The mounting end of a small IP65 servo motor locates it on the machine and carries the front shaft bearing, which loads it with 311 N across and about 170 N forward, while knocks on the shaft can push it rearward. Measured rearward from the mounting face, the machine takes a 50 h7 pilot 3 mm high and four M5 screws on a 70 mm circle at 45°, in a 60 mm square outline; the motor's housing, bored 55.4 mm and sealed by a 53 x 1.5 mm O-ring, starts at 7.5 mm and is held by M3 cap screws at (26.5, 16) mm and every 90° in the view from the front, whose 3 mm heads must not touch the machine. A 26 x 5 mm shaft seal lies from -2.5 to 2.5 mm, a 35 x 11 mm bearing from 4 to 15 mm, and the winding's plastic insulator begins at 18.5 mm, but for two pegs on a 32 mm circle that reach forward to 17.1 mm; 10,000 are made a year.

At 10,000 a year a die casting in A380 pays, because only fits, joint faces and holes need cutting. Everything cast opens along the axis, so the die needs no slides.

The bearing sits in a hub that ends at 18 mm, between a shoulder at 4 mm and a circlip groove at 15 mm, so it is held both ways. An annular well round the hub keeps the walls even and leaves about 1.7 mm under the O-ring groove in the spigot. On the front, a recess inside the pilot thins the web to 2.5 mm over the bearing's shoulder, and four diagonal ribs stiffen it.

The M3 heads lie in notches 3.6 mm deep, 0.6 mm below the face, with 3.9 mm of flange left under them. The notches run out through the edge. Pilot, seal seat, bearing seat and spigot are turned; the bolt holes are cored for the drill.

The model, in FreeCAD:

```python
"""Front shield. z runs rearward from the mounting face and y up, so x points left in the view from the front."""

import math
import FreeCAD as App
import Part
from FreeCAD import Vector

FRAME = 60
FLANGE_T = 7.5
TIE_X, TIE_Y = -26.5, 16  # one of four frame screws, set as a pinwheel
LEAD_IN = 0.5
CAST_STOCK, CAST_FILLET = 0.5, 0.8
OUTER_DRAFT, CORE_DRAFT = 1.5, 3
ROOT_FILLET = 0.5
CLEARANCE = {2: 2.4, 2.5: 2.9, 3: 3.4}
FRONT_REGISTER_D = 55.4
SPIGOT_L, SPIGOT_PLAY = 5, 0.04
O_GROOVE_W, O_GROOVE_DEPTH = 2, 1.2
FLANGE_CORNER_D, FLANGE_CORNER_R = 81, 3
BOLT_CIRCLE_D, BOLT_HOLE_D = 70, 5.5
PILOT_D, PILOT_H = 50, 3
RECESS_D, RECESS_FLOOR_AT = 42, 1.5
SEAL_BOSS_D = 30
RIB_W, RIB_TOP_AT = 3.5, -1
NOTCH_W, NOTCH_DEPTH, NOTCH_MOUTH_R = 6.3, 3.6, 1.5
FRONT_HUB_D, FRONT_HUB_END_AT, FRONT_WELL_D, FRONT_WELL_AT = 41.2, 18, 49, 5
SEAL_LIP_D, BEARING_RELIEF_D, BEARING_RELIEF = 23, 30, 0.5
SEAL_OD = 26
SEAL_W = 5
SEAL_AT = -2.5
FRONT_BEARING_OD = 35
FRONT_BEARING_W = 11
FRONT_BEARING_AT = 4
CIRCLIP_GROOVE_D, CIRCLIP_GROOVE_W = 37, 1.6
CIRCLIP_AT = FRONT_BEARING_AT + FRONT_BEARING_W
Z = Vector(0, 0, 1)


def slope(degrees):
    return math.tan(math.radians(degrees))


def turned(x, y, degrees):
    c, s = math.cos(math.radians(degrees)), math.sin(math.radians(degrees))
    return x * c - y * s, x * s + y * c


def circle_points(d, count, start=0):
    return [turned(d / 2, 0, start + 360 * k / count) for k in range(count)]


TIE_SCREWS = [turned(TIE_X, TIE_Y, 90 * k) for k in range(4)]
BOLT_HOLES = circle_points(BOLT_CIRCLE_D, 4, 45)


def half_section(points, rounded=(), radius=CAST_FILLET):
    """A face to revolve about z, from (radius, z) points; the corners listed in rounded get a fillet."""
    points = [Vector(r, 0, z) for r, z in points]
    corners = []
    for k, p in enumerate(points):
        if k in rounded:
            a = (points[k - 1] - p).normalize()
            b = (points[(k + 1) % len(points)] - p).normalize()
            half = a.getAngle(b) / 2
            reach = radius / math.tan(half)
            middle = p + (a + b).normalize() * (radius / math.sin(half) - radius)
            corners.append((p + a * reach, middle, p + b * reach))
        else:
            corners.append((p,))
    edges = []
    for corner, following in zip(corners, corners[1:] + corners[:1]):
        if len(corner) == 3:
            edges.append(Part.Arc(*corner).toShape())
        edges.append(Part.makeLine(corner[-1], following[0]))
    return Part.Face(Part.Wire(edges))


def inside_corners(part):
    """The edges at which two faces meet in a sharp hollow."""
    corners = []
    for edge in part.Edges:
        middle = edge.valueAt((edge.FirstParameter + edge.LastParameter) / 2)
        pair = [face.normalAt(*face.Surface.parameter(middle)) for face in part.ancestorsOfType(edge, Part.Face)]
        if pair[0].dot(pair[-1]) < 0.95:
            probe = middle + (pair[0] - pair[-1]).normalize() * 0.05
            if part.isInside(probe, 1e-6, False):
                corners.append(edge)
    return corners


def spigot_points(bore, root, way):
    """The outside of a spigot from its root at z = root to its tip, with the O-ring groove and a lead-in."""
    r, floor, land = (bore - SPIGOT_PLAY) / 2, bore / 2 - O_GROOVE_DEPTH, (SPIGOT_L - O_GROOVE_W) / 2
    steps = [(r, 0), (r, land), (floor, land), (floor, land + O_GROOVE_W), (r, land + O_GROOVE_W),
             (r, SPIGOT_L - LEAD_IN), (r - LEAD_IN, SPIGOT_L)]
    return [(radius, root + way * along) for radius, along in steps]


def flange_outline(z, inset=0):
    """The square frame with its corners cut by a circle and rounded."""
    side = FRAME / 2 - FLANGE_CORNER_R
    along = math.sqrt((FLANGE_CORNER_D / 2 - FLANGE_CORNER_R) ** 2 - side ** 2)
    bend = math.degrees(math.atan2(along, side))
    edges = []
    for angle in range(0, 360, 90):
        edges += [
            Part.makeLine(Vector(*turned(FRAME / 2 - inset, -along, angle), z),
                          Vector(*turned(FRAME / 2 - inset, along, angle), z)),
            Part.makeCircle(FLANGE_CORNER_R - inset, Vector(*turned(side, along, angle), z), Z, angle, angle + bend),
            Part.makeCircle(FLANGE_CORNER_D / 2 - inset, Vector(0, 0, z), Z, angle + bend, angle + 90 - bend),
            Part.makeCircle(FLANGE_CORNER_R - inset, Vector(*turned(along, side, angle), z), Z, angle + 90 - bend, angle + 90),
        ]
    return Part.Wire(edges)


def rib_outline(z, inset=0):
    """A rib across the recess, along x, with its ends inside the walls."""
    middle = (SEAL_BOSS_D + RECESS_D) / 4
    x, y = (RECESS_D - SEAL_BOSS_D) / 4 + 1 - inset, (RIB_W + 1) / 2 - inset
    return Part.makePolygon([Vector(middle - x, -y, z), Vector(middle + x, -y, z), Vector(middle + x, y, z),
                             Vector(middle - x, y, z), Vector(middle - x, -y, z)])


def screw_notch(z, grow=0):
    """Round about a frame screw, and open to the flange's edge through a rounded mouth."""
    mouth = -FRAME / 2 - NOTCH_MOUTH_R / 4
    w, r = NOTCH_W / 2 + grow, NOTCH_MOUTH_R - grow
    x, y = mouth + NOTCH_MOUTH_R, NOTCH_W / 2 + NOTCH_MOUTH_R  # centres of the mouth's arcs
    d = r * math.sqrt(0.5)

    def at(px, py):
        return Vector(px, TIE_Y + py, z)

    return Part.Wire([
        Part.Arc(at(x - r, -y), at(x - d, -y + d), at(x, -w)).toShape(),
        Part.makeLine(at(x, -w), at(TIE_X, -w)),
        Part.Arc(at(TIE_X, -w), at(TIE_X + w, 0), at(TIE_X, w)).toShape(),
        Part.makeLine(at(TIE_X, w), at(x, w)),
        Part.Arc(at(x, w), at(x - d, y - d), at(x - r, y)).toShape(),
        Part.makeLine(at(x - r, y), at(x - r, -y)),
    ])


def front_shield_casting():
    face, back, tip = -CAST_STOCK, FLANGE_T + CAST_STOCK, -PILOT_H - CAST_STOCK
    spigot_end, hub_end = FLANGE_T + SPIGOT_L + CAST_STOCK, FRONT_HUB_END_AT + CAST_STOCK
    lip_front, lip_back = SEAL_AT + SEAL_W - CAST_STOCK, FRONT_BEARING_AT + CAST_STOCK
    lean, k = (RECESS_FLOOR_AT - tip) * slope(CORE_DRAFT), slope(CORE_DRAFT)
    seal, lip, seat = SEAL_OD / 2 - CAST_STOCK, SEAL_LIP_D / 2 - CAST_STOCK, FRONT_BEARING_OD / 2 - CAST_STOCK
    pilot, spigot, hub, well = PILOT_D / 2 + CAST_STOCK, FRONT_REGISTER_D / 2 + CAST_STOCK, FRONT_HUB_D / 2, FRONT_WELL_D / 2
    points = [(seal, tip), (SEAL_BOSS_D / 2, tip), (SEAL_BOSS_D / 2 + lean, RECESS_FLOOR_AT), (RECESS_D / 2 - lean, RECESS_FLOOR_AT),
              (RECESS_D / 2, tip), (pilot, tip), (pilot + k * (face - tip), face), (spigot, face), (spigot + k * (spigot_end - back), back),
              (spigot, spigot_end), (well + k * (spigot_end - FRONT_WELL_AT), spigot_end), (well, FRONT_WELL_AT),
              (hub + k * (hub_end - FRONT_WELL_AT), FRONT_WELL_AT), (hub, hub_end), (seat, hub_end),
              (seat - k * (hub_end - lip_back), lip_back), (lip, lip_back), (lip - k * (lip_back - lip_front), lip_front),
              (seal - k * (lip_front - tip), lip_front)]
    flange = Part.makeLoft([flange_outline(back), flange_outline(face, (back - face) * slope(OUTER_DRAFT))], True, True)
    flange = flange.cut(Part.makeCylinder(pilot + 1, 4 * FLANGE_T, Vector(0, 0, -2 * FLANGE_T)))
    core = half_section(points, (2, 3, 11, 12, 15, 18)).revolve(Vector(0, 0, 0), Z, 360)

    # ribs in the recess
    rib_root = RECESS_FLOOR_AT + 0.5
    rib = Part.makeLoft([rib_outline(rib_root), rib_outline(RIB_TOP_AT, (rib_root - RIB_TOP_AT) * slope(8))], True, True)
    ribs = [rib.rotated(Vector(0, 0, 0), Z, angle) for angle in range(45, 360, 90)]
    casting = flange.multiFuse([core] + ribs).removeSplitter()

    # edge notches for the frame screws
    notch = Part.makeLoft([screw_notch(NOTCH_DEPTH), screw_notch(tip, (NOTCH_DEPTH - tip) * k)], True, True)
    for angle in range(0, 360, 90):
        casting = casting.cut(notch.rotated(Vector(0, 0, 0), Z, angle))
    casting = casting.removeSplitter().Solids[0]
    casting = casting.makeFillet(ROOT_FILLET, inside_corners(casting))

    for x, y in BOLT_HOLES:  # cored for the drill
        cored = BOLT_HOLE_D / 2 - 0.3
        casting = casting.cut(Part.makeCone(cored, cored - k * (back - face), back - face, Vector(x, y, face)))
    return casting


def front_shield_profiles():
    """The turned profiles of the front and of the back, each from the rim to the bore."""
    rim, pilot, seal, seat = FLANGE_CORNER_D / 2 + 1, PILOT_D / 2, SEAL_OD / 2, FRONT_BEARING_OD / 2
    seal_floor, relief = SEAL_AT + SEAL_W, FRONT_BEARING_AT - BEARING_RELIEF
    groove, groove_end, spigot_end = CIRCLIP_GROOVE_D / 2, CIRCLIP_AT + CIRCLIP_GROOVE_W, FLANGE_T + SPIGOT_L
    between = (FRONT_HUB_D + FRONT_WELL_D) / 4
    front = [(rim, 0), (pilot, 0), (pilot, 0.3 - PILOT_H), (pilot - 0.3, -PILOT_H), (seal + 0.15, -PILOT_H), (seal, 0.4 - PILOT_H),
             (seal, seal_floor), (SEAL_LIP_D / 2, seal_floor)]
    back = [(rim, FLANGE_T), *spigot_points(FRONT_REGISTER_D, FLANGE_T, 1), (between, spigot_end), (between, FRONT_HUB_END_AT),
            (seat + LEAD_IN, FRONT_HUB_END_AT), (seat, FRONT_HUB_END_AT - LEAD_IN), (seat, groove_end), (groove, groove_end),
            (groove, CIRCLIP_AT), (seat, CIRCLIP_AT), (seat, FRONT_BEARING_AT), (BEARING_RELIEF_D / 2, FRONT_BEARING_AT),
            (BEARING_RELIEF_D / 2 - 2 * BEARING_RELIEF, relief), (SEAL_LIP_D / 2, relief)]
    return front, back


front, back = front_shield_profiles()
shield = front_shield_casting()
shield = shield.common(half_section(front + back[::-1]).revolve(Vector(0, 0, 0), Z, 360))
for x, y in BOLT_HOLES:
    shield = shield.cut(Part.makeCylinder(BOLT_HOLE_D / 2, FLANGE_T + 2, Vector(x, y, -1)))
for x, y in TIE_SCREWS:
    shield = shield.cut(Part.makeCylinder(CLEARANCE[3] / 2, FLANGE_T + 2, Vector(x, y, -1)))

result = shield
Part.show(result)
```
